This flange closes a servo motor's front, bolts it to the machine and carries the front bearing. Millimetres; z runs back from the mounting face.

- Machine: 130 square, pilot 110 h7 to z -6, four 9 holes on a 145 circle, at the corners.
- Shaft: 30 round in the flange, 28 ahead of it; its retaining ring sweeps 40 ahead of the bearing.
- Bearing: 62 outside, z -2 to 14, in a steel sleeve 65 x 15.7, 0.08 tight. A retainer, 83 outside and 2.5 thick, clamps it 0.1 proud of its seat with four M4 x 10 on a 73 circle at 45°.
- Frame: 128 round, with ribs 27 to 38.5 off each axis, on both sides, that reach out to 64.5; face z 18, bore 120.4, O-ring of 1.5 cord. Four M5 x 20 with 1.6 washers enter from the front at (60, 33) and quarter turns, heads sunk.
- Winding: ring 84.7 inside and 114.8 outside, narrowing to 113.8 at its front, forward to z 8.5.

Loads: 1,380 N across, 540 N along, 32 N m. 90 °C, wet outside. 20,000 a year.

The bearing's load should reach the four mounting screws by a short way, so hub, web, plate and frame spigot are one piece. At this volume that is an A380 die casting, turned from both sides where it fits something.

The winding reaches forward to z 8.5. The web's back lies at 6.5, which leaves 2 mm of air. A recess in the pilot takes the web's front to z 2, so it is 4.5 thick, and eight ribs cross the recess. The hub's wall is 4 round the sleeve. At 90 °C aluminium outgrows the 65 mm sleeve by about 0.05, less than the 0.08 grip.

The frame screws' counterbores are 7 deep, for a 5 mm head on a 1.6 washer, and run out through the flange's edge. The spigot is 5 long with 0.04 play, and its groove squeezes the O-ring by a fifth.

The part in CadQuery (millimetres):

```python
"""Front flange."""

from math import cos, radians, sin, tan
import cadquery as cq

FRAME_AT = 18
STOCK = 0.5  # left on castings where they are machined
BLEND = 0.8  # on the castings' edges and roots
EDGE_BREAK = 0.3  # on the cut edges that a hand meets
FLANGE, FLANGE_T, FLANGE_R = 130, 12, 22.5
PILOT_R, PILOT_H = 55, 6
MOUNT_PCD, MOUNT_D = 145, 9
NOTCH_W, NOTCH_DEPTH = 12, 7
MOUTH_R = 22.5
RECESS_R, RECESS_AT, WEB_AT, FRONT_HUB_R, GUTTER_R, GUTTER_AT = 50, 2, 6.5, 36.5, 53.5, 4
RECESS_IN = FRONT_HUB_R - 0.5
RETAINER_PINCH = 0.1
RETAINER_BOSS_R = 4.3
RETAINER_THREAD = 8.5
FLANGE_RIBS, FLANGE_RIB_W, LUG_CORE, LUG_CORE_END, TIE_CORE = 8, 3, (32.5, 57), 14.5, (50.5, 35)
BODY_R = 64
RIB_IN, RIB_OUT, RIB_TOP = 27, 38.5, 64.5
TIE = (60, 33)
FRONT_REGISTER_R = 60.2
SPIGOT_L, SPIGOT_PLAY, SPIGOT_WALL = 5, 0.02, 2.4
SEAL_GROOVE_DEPTH, SEAL_GROOVE_AT, SEAL_GROOVE_W = 1.2, 1.5, 2  # for an O-ring of 1.5
FRONT_BEARING, FRONT_BEARING_AT = (30, 62, 16), -2  # 6206
FRONT_SLEEVE_R = 32.5
FRONT_SLEEVE_GRIP = 0.08
RETAINER_AT = FRONT_BEARING_AT + FRONT_BEARING[2]
FRONT_HUB_END = RETAINER_AT - RETAINER_PINCH
THREAD = {2.5: (0.45, 2.9), 3: (0.5, 3.4), 4: (0.7, 4.5), 5: (0.8, 5.5)}


def turned_by(point, angle):
    a = radians(angle)
    return point[0] * cos(a) - point[1] * sin(a), point[0] * sin(a) + point[1] * cos(a)


def around(point, count, first=0):
    return [turned_by(point, first + 360 * k / count) for k in range(count)]


MOUNT_HOLES = around((MOUNT_PCD / 2, 0), 4, 45)
TIES, LUG_CORES = around(TIE, 4), around(LUG_CORE, 4)
RETAINER_SCREWS = around((FRONT_HUB_R, 0), 4, 45)


def outline(points):
    """A closed sketch through corners (x, y) or (x, y, radius)."""
    sketch = cq.Sketch().polygon([p[:2] for p in [*points, points[0]]])
    for x, y, radius in [p for p in points if len(p) == 3]:
        sketch = sketch.vertices(cq.selectors.NearestToPointSelector((x, y, 0))).fillet(radius).reset()
    return sketch


def section(*points):
    """A section (r, z) revolved about z."""
    return cq.Workplane("XZ").placeSketch(outline(points)).revolve(360, (0, 0, 0), (0, 1, 0))


def quartered(*sketches):
    """The sketches, repeated at each quarter turn."""
    return [s.moved(cq.Location((0, 0, 0), (0, 0, 1), 90 * k)) for s in sketches for k in range(4)]


def placed(solid, points, z):
    """Copies of a solid at points of one height."""
    return cq.Workplane(origin=(0, 0, z)).pushPoints(points).eachpoint(lambda loc: solid.moved(loc), True)


def drill_depth(size, depth):
    return depth + 2 * THREAD[size][0]


def tapped(size, depth):
    """What drill and tap take out of a blind hole, down from z = 0."""
    core, floor = (size - THREAD[size][0]) / 2, drill_depth(size, depth)
    return section((0, 0), (size / 2, 0), (size / 2, -depth), (core, -depth), (core, -floor),
                   (0, -floor - core * tan(radians(20)))).val()


def lugs(sides):
    """Lugs in line with the frame's ribs: side 1 takes the screws, side -1 is plain."""
    return quartered(*[outline([(48, side * RIB_IN), (RIB_TOP + 0.2, side * RIB_IN, 0.8),
                                (RIB_TOP + 0.2, side * RIB_OUT, 0.8), (48, side * RIB_OUT)]) for side in sides])


def spigot_cut(register_r, face, way):
    """What the lathe takes from a frame joint: the face, and the spigot with its groove and lead-in."""
    r, root = register_r - SPIGOT_PLAY, register_r - SEAL_GROOVE_DEPTH
    steps = [(85, 0), (r, 0), (r, SEAL_GROOVE_AT), (root, SEAL_GROOVE_AT), (root, SEAL_GROOVE_AT + SEAL_GROOVE_W),
             (r, SEAL_GROOVE_AT + SEAL_GROOVE_W), (r, SPIGOT_L - 0.5), (r - 0.5, SPIGOT_L), (50, SPIGOT_L), (50, SPIGOT_L + 2), (85, SPIGOT_L + 2)]
    return section(*[(r, face + way * z) for r, z in steps])


def flange_casting():
    seat_r, front, room_r = FRONT_SLEEVE_R - STOCK, -PILOT_H - STOCK, FRONT_REGISTER_R - SPIGOT_WALL
    face, end, hub_end = FRAME_AT + STOCK, FRAME_AT + SPIGOT_L + STOCK, FRONT_HUB_END + STOCK
    casting = (
        cq.Workplane(origin=(0, 0, FLANGE_T))
        .placeSketch(cq.Sketch().rect(FLANGE, FLANGE).vertices().fillet(FLANGE_R))
        .extrude(-FLANGE_T - STOCK, taper=1)
    )
    casting = casting.union(
        section((0, front), (PILOT_R + 0.3, front), (PILOT_R + 0.6, 0), (BODY_R + 0.1, FLANGE_T - 1),
                (BODY_R - 0.1, face), (FRONT_REGISTER_R + 0.6, face), (FRONT_REGISTER_R + 0.4, end), (0, end)))
    casting = (
        casting.edges("%CIRCLE")
        .filter(lambda e: e.radius() > BODY_R - 1 and abs(e.Center().z - FLANGE_T) < 0.01)
        .fillet(BLEND)
    )
    casting = casting.union(
        cq.Workplane(origin=(0, 0, FLANGE_T)).placeSketch(*lugs((1, -1))).extrude(face - FLANGE_T, taper=1.5))
    # Room for the coil ends, the cored bearing bore, and bosses for the retainer's screws
    casting = casting.cut(
        section((0, front), (MOUTH_R - 0.6, front), (MOUTH_R - 0.3, FRONT_BEARING_AT + STOCK),
                (seat_r - 0.3, FRONT_BEARING_AT + STOCK), (seat_r + 0.1, hub_end),
                (FRONT_HUB_R - 0.3, hub_end), (FRONT_HUB_R, WEB_AT, 1.5), (GUTTER_R - 1.5, WEB_AT, 1.5),
                (GUTTER_R, GUTTER_AT, 1.5), (room_r - 0.6, GUTTER_AT, 1.5), (room_r, end), (0, end)))
    boss = cq.Solid.makeCone(RETAINER_BOSS_R, RETAINER_BOSS_R - 0.25, hub_end - WEB_AT)
    casting = casting.union(placed(boss, RETAINER_SCREWS, WEB_AT))
    # Ribbed recess inside the pilot
    casting = casting.cut(
        section((RECESS_IN, front), (RECESS_R, front), (RECESS_R - 0.5, RECESS_AT, 1.5),
                (FRONT_HUB_R, RECESS_AT, 1.5)))
    casting = casting.union(
        cq.Workplane(origin=(0, 0, RECESS_AT + 1))
        .polarArray((RECESS_R + FRONT_HUB_R) / 2, 0, 360, FLANGE_RIBS)
        .rect(RECESS_R - FRONT_HUB_R + 3, FLANGE_RIB_W + 0.5)
        .extrude(-6, taper=3))
    # The corners and the lugs are cored out from the mounting face
    cores = quartered(
        outline([(17, 58, 1), (37.5, 49, 6), (50.5, 32.5, 1), (53, 41.5, 1), (44.5, 44.5, 5), (44.5, 62, 2), (17, 62, 1)]),
        outline([(58, 17, 1), (62, 17, 1), (62, 24.5, 1), (55.5, 24.5, 1)]),
        outline([(56, 41.5, 1), (62, 41.5, 1), (61.5, 47.5, 1), (56, 45, 1)]))
    casting = casting.cut(
        cq.Workplane(origin=(0, 0, -STOCK)).placeSketch(*cores).extrude(NOTCH_DEPTH + STOCK, taper=2.5))
    casting = casting.cut(placed(cq.Solid.makeCone(3.6, 3.2, LUG_CORE_END - NOTCH_DEPTH), LUG_CORES, NOTCH_DEPTH))
    tie_core = cq.Solid.makeCone(2, 1.5, FLANGE_T, cq.Vector(*TIE_CORE, -STOCK))
    casting = casting.cut(
        cq.Workplane().polarArray(0, 0, 360, 4).eachpoint(lambda loc: tie_core.moved(loc), True))
    # Open counterbores for the frame screws
    notch = cq.Sketch().slot(10, NOTCH_W).moved(cq.Location((TIE[0] + 5, TIE[1], 0)))
    casting = casting.cut(
        cq.Workplane(origin=(0, 0, -STOCK)).placeSketch(*quartered(notch)).extrude(NOTCH_DEPTH + STOCK, taper=2))
    mount_core = cq.Solid.makeCone(MOUNT_D / 2 - 0.3, MOUNT_D / 2 - 0.8, FLANGE_T + STOCK)
    casting = casting.cut(placed(mount_core, MOUNT_HOLES, -STOCK))
    return casting.cut(placed(cq.Solid.makeCone(2, 2.5, face - NOTCH_DEPTH), TIES, NOTCH_DEPTH))


bore_r = FRONT_SLEEVE_R - FRONT_SLEEVE_GRIP / 2
flange = flange_casting().cut(
    section((0, -8), (90, -8), (90, 0), (PILOT_R, 0), (PILOT_R, 0.5 - PILOT_H), (PILOT_R - 0.5, -PILOT_H),
            (MOUTH_R + 0.5, -PILOT_H), (MOUTH_R, 0.5 - PILOT_H), (MOUTH_R, FRONT_BEARING_AT),
            (bore_r, FRONT_BEARING_AT), (bore_r, FRONT_HUB_END - 0.4), (bore_r + 0.4, FRONT_HUB_END),
            (45, FRONT_HUB_END), (45, FRAME_AT), (0, FRAME_AT)))
flange = flange.cut(spigot_cut(FRONT_REGISTER_R, FRAME_AT, 1))
flange = (
    flange.copyWorkplane(cq.Workplane(origin=(0, 0, FRAME_AT)))
    .pushPoints(MOUNT_HOLES).hole(MOUNT_D)
    .pushPoints(TIES).hole(THREAD[5][1])
)
flange = flange.cut(placed(tapped(4, RETAINER_THREAD), RETAINER_SCREWS, FRONT_HUB_END))
# The rims of the pilot's recess are broken, as are the mounting face's edges and the back of each mounting hole
flange = flange.cut(
    section((RECESS_IN - EDGE_BREAK, -PILOT_H), (RECESS_R + EDGE_BREAK, -PILOT_H), (RECESS_R - 1, 1 + EDGE_BREAK - PILOT_H),
            (RECESS_IN + 1, 1 + EDGE_BREAK - PILOT_H)))
flange = (
    flange.faces("|Z")
    .filter(lambda f: abs(f.Center().z) < 0.01)
    .sort(lambda f: f.Area())[-1]
    .edges()
    .filter(lambda e: e.positionAt(0.5).Length > PILOT_R + 1)
    .chamfer(EDGE_BREAK)
)
flange = (
    flange.copyWorkplane(cq.Workplane(origin=(0, 0, FLANGE_T)))
    .pushPoints(MOUNT_HOLES)
    .cskHole(MOUNT_D, MOUNT_D + 2 * EDGE_BREAK, 90, FLANGE_T)
)

result = flange
```
